- Locks the lid of a delivery robot: a servo turns it by 60° to let go.
- Datum: the servo's axis. x runs to the robot's left, y up.
- Servo horn: 20 mm across, M3 threads at x = ±7, and an M3 screw in the middle that also holds a 6 mm spacer for a second bearing.
- Striker on the lid: a plate 3 mm thick at x = 0, with a window 9 mm wide along the axis. The window runs from y = 20.9 to 32 when the lid is shut tight.
- Before locking, the lid rests on its seal and stands about 2 mm higher. The lock must pull it down.
- A tug on the lid: 300 N upward, which must not turn the servo.
- With the power off, a 1.5 mm steel cord, pulled from below on the left, must open it. It runs from the lock to a point 68 mm to the left of the axis and 232 mm below it.
- The second bearing's bracket leaves 44 mm to each side.
- Damp. 300 a year.

A flat hook does all of this, so I cut it by laser from 3.04 mm stainless 304 and tumble the edges. It passes through the 9 mm window with room to spare.

The hook's inner edge is an arc of radius 21 about the servo's axis. A tug on the lid therefore points straight at the axis and has no lever to turn the servo. Toward the tip, from about 17° past the top, the edge opens out to a radius of about 24. That ramp catches the striker while it still stands high, and draws it down as the claw turns.

The finger is 8 mm wide and ends 40° past the top, so a turn of 60° takes it clear of the striker. The arm that carries it is about 10 mm wide, and at 300 N stays under 100 MPa. The eye for the cord sits in the middle of that arm, where it costs little strength, and gives the cord a lever of about 15 mm.

CAD program (CadQuery, mm):

```python
"""Claw. About the servo's axis, with y up; its finger passes through the striker."""

import math
import cadquery as cq

SIDES = (-1, 1)  # right, left
CLEAR = {3: 3.4, 4: 4.5, 5: 5.5, 6: 6.6, 8: 9}  # ISO 273 clearance holes
SHEET = 3.04
HORN_PCD = 14
CLAW_R = (21, 29)
RELEASE_EYE = (22, 58)  # on the claw: radius and angle


def sin(angle):
    return math.sin(math.radians(angle))


def cos(angle):
    return math.cos(math.radians(angle))


def polar(radius, angle):
    return radius * cos(angle), radius * sin(angle)


def plate(*corners):
    """A sheet with the polygon of these corners (x, y) as its outline."""
    return cq.Workplane("XY").polyline(corners).close().extrude(SHEET)


HORN_SCREWS = [(side * HORN_PCD / 2, 0) for side in SIDES]

inner, outer = CLAW_R
claw = (
    cq.Workplane("XY")
    .circle(outer)
    .circle(inner)
    .extrude(SHEET)
    .intersect(plate((0, 0), polar(60, 55), polar(60, 130)))
    .cut(plate((0, 0), polar(inner - 0.1, 98), polar(inner + 3.2, 131)))  # a ramp, which draws the lid onto its seal
    .union(plate((2, 2), (8, -4), polar(outer - 0.5, 50), polar(outer - 0.5, 72)))
    .union(cq.Workplane("XY").circle(HORN_PCD / 2 + 5).extrude(SHEET))
    .faces(">Z")
    .workplane(origin=(0, 0, 0))
    .pushPoints([(0, 0), *HORN_SCREWS, polar(*RELEASE_EYE)])
    .hole(CLEAR[3])
)

result = claw
```
